- Carries a centrifuge lid's 5.8 mm closing stroke to a brake and two switches.
- Datum: front wall's inner face, 2° off vertical, flaring out below 44 mm; heights from the bench.
- Guide on the wall: 20.6 mm wide, 3.1 mm deep, 79 to 157 mm high; its back is slotted 5.8 mm wide from 84 to 104 mm for the return spring. Upper stop: roof at 163.5 mm.
- The lid's 13 mm tongue arrives at 164 mm through a roof slot. A 6.6 mm hook below the roof and a 12.5 mm button at 145.5 mm cross the guide.
- Return spring: 5 mm across, 84 to 99 mm, 3 mm behind the wall, 2 N at most.
- Brake arm: top at 26.7 mm, starting 7 mm behind the wall, 3.8 N at most; felt wear raises it.
- Switch cases: tops at 25.8 mm, 12 to 32 mm either side, levers above.
- Leaks down the wall must miss switches and 68 mm board. Under the bar the board has a notch 18 mm wide, reaching 14 mm behind the wall.
- 3,000 a year.

One stroke has to release a brake and close two switches, whatever the tolerances. The bar is injection moulded in acetal, because it slides in its guide and its fingers bend at every run. At 20 x 2.5 mm it has 0.3 mm of play on each side.

Two horns meet the tongue, and the hook works in the 8 mm between them.

A keel reaches 10 mm behind the wall, 2 mm above the brake arm, which leaves room for wear and tolerances.

Each finger presses its lever until a 1.5 mm nose lands on the switch case, after 4.3 mm. The finger then bends for the last 1.5 mm; a rigid one would stop the bar there. At 2 mm high and 25 mm long it takes 3 × 2,800 × 1.67 × 1.5 / 25³ = 1.3 N.

A hood 72 mm wide falls 5° to both sides and sheds drips beyond the board's edges. It is open behind the bar; what runs down there drips through the board's notch.

CAD program (CadQuery, mm):

```python
"""Sliding bar, in the frame of the front wall's inner face: x points to the rear, z up the sloping wall from bench level.

TONGUE_X and HINGE_X alone are counted from the rotor's upright axis. The latch is the guide, with its hook.
"""

import math
import cadquery as cq

WALL, DRAFT = 2.5, 2
DECK_Z = 166
BUTTON_Z = 145.5
BUTTON_D = 10.5
TONGUE_X = -90.3
TONGUE_T = 1.8
TONGUE_W = 13
TONGUE_Z = 158
HINGE_X = 22.5
LID_AJAR = 3
BAR_X = 0.3
BAR_T = 2.5
BAR_W = 20
STEM_W = 12
KEEL_X, KEEL_T, BRAKE_GAP = 10, 2, 2  # the keel meets the brake arm close to the pad; the gap is left for tolerances and wear
HOOD_X, HOOD_T, HOOD_Y, HOOD_Z, HOOD_FALL = (-4.7, 7), (1.2, 2.4), 36, 39.4, 5  # drip hood: front and rear edge, half span, ridge, degrees
FINGER_T, NOSE, NOSE_GAP = 2, 1.5, 4.3  # a finger presses each switch until its nose lands on the case, then bends
LATCH_X = 3.1
LATCH_FOOT = 79
LEAF_W = 8
SPRING_D = 5
SPRING_L = 15
SPRING_Z = 84
DISC_Z = 30.5
PAD = (8, 14, 4)
PAD_SQUEEZE = 0.2
PAD_Z = DISC_Z - PAD[2] + PAD_SQUEEZE
BOARD_Z = 14
BOARD_T = 1.6
SWITCH_Y = 22
SWITCH_H = 10.2


def tan(degrees):
    return math.tan(math.radians(degrees))


AJAR = cq.Location((HINGE_X, 0, DECK_Z), (0, 1, 0), LID_AJAR) * cq.Location((-HINGE_X, 0, -DECK_Z))


def up_the_wall(z, x=0):
    """Height in the front wall's frame of the point at level z, x behind the wall."""
    return z / math.cos(math.radians(DRAFT)) + x * tan(DRAFT)


SEAT_X = (BAR_X + BAR_T + LATCH_X) / 2  # the spring lies half in the bar and half in the latch
NOSE_Z, FINGER_Y = up_the_wall(BOARD_Z + BOARD_T + SWITCH_H + NOSE_GAP, BAR_X + BAR_T), SWITCH_Y + 11
FINGER_Z = NOSE_Z + NOSE + 2  # underside of a finger's root

back, stem, fork, tip = BAR_X + BAR_T, STEM_W / 2, BUTTON_D / 2 + 1.5, NOSE_Z + NOSE
tongue = (AJAR * cq.Location((TONGUE_X + TONGUE_T, 0, TONGUE_Z))).toTuple()[0][2]
top, shoulder, foot = up_the_wall(tongue, back), up_the_wall(DECK_Z - WALL, BAR_X), up_the_wall(PAD_Z + BRAKE_GAP, KEEL_X)

sections = []
for x, thick, ridge in zip(HOOD_X, HOOD_T, (HOOD_Z + 0.15, HOOD_Z)):  # the hood sheds what runs down the wall past switches and board
    eave = ridge - HOOD_Y * tan(HOOD_FALL)
    outline = [(0, ridge), (HOOD_Y, eave), (HOOD_Y, eave + thick), (0, ridge + thick), (-HOOD_Y, eave + thick), (-HOOD_Y, eave)]
    sections.append(cq.Wire.makePolygon([cq.Vector(x, y, z) for y, z in outline], close=True))
hood = cq.Workplane(obj=cq.Solid.makeLoft(sections, True)).cut(
    cq.Workplane("XY", origin=(back, 0, HOOD_Z)).box(KEEL_X, STEM_W, 10, centered=(False, True, True))
)

half = (
    cq.Workplane("YZ", origin=(BAR_X, 0, 0))
    .polyline([
        (0, foot), (stem, foot),
        (stem, FINGER_Z), (FINGER_Y - 6, tip), (FINGER_Y - 3, tip), (FINGER_Y - 3, NOSE_Z), (FINGER_Y, NOSE_Z),
        (FINGER_Y, tip + FINGER_T), (FINGER_Y - 6, tip + FINGER_T), (stem, FINGER_Z + FINGER_T),
        (stem, LATCH_FOOT - 8), (BAR_W / 2, LATCH_FOOT - 2), (BAR_W / 2, shoulder),
        (TONGUE_W / 2, shoulder), (TONGUE_W / 2, top), (LEAF_W / 2, top), (LEAF_W / 2, shoulder - 4), (fork, shoulder - 4),
        (fork, BUTTON_Z - 9), (0, BUTTON_Z - 9),
    ])
    .close()
    .extrude(BAR_T)
    .edges(cq.selectors.BoxSelector(
        (BAR_X, stem - 0.1, FINGER_Z - 0.1), (back, stem + 0.1, FINGER_Z + FINGER_T + 0.1)
    ))
    .fillet(0.8)
)
plan = half.mirror("XZ", union=True).cut(
    cq.Workplane("XY", origin=(BAR_X, 0, SPRING_Z - 6))
    .box(BAR_T, SPRING_D + 0.8, SPRING_L + 6, centered=(False, True, False))
)

keel = (
    cq.Workplane("YZ", origin=(back, 0, (foot + LATCH_FOOT - 3) / 2))
    .rect(KEEL_T, LATCH_FOOT - 3 - foot)
    .extrude(KEEL_X - back, taper=1)
)

# the spring's upper seat and peg
seat = cq.Workplane("XY", origin=(SEAT_X, 0, SPRING_Z + SPRING_L)).box(SPRING_D, SPRING_D, 2.5, centered=(True, True, False))
peg = cq.Workplane("XY", origin=(SEAT_X, 0, SPRING_Z + SPRING_L - 2)).box(2, 2, 2, centered=(True, True, False))

result = hood.union(plan).union(keel).union(seat).union(peg)
```
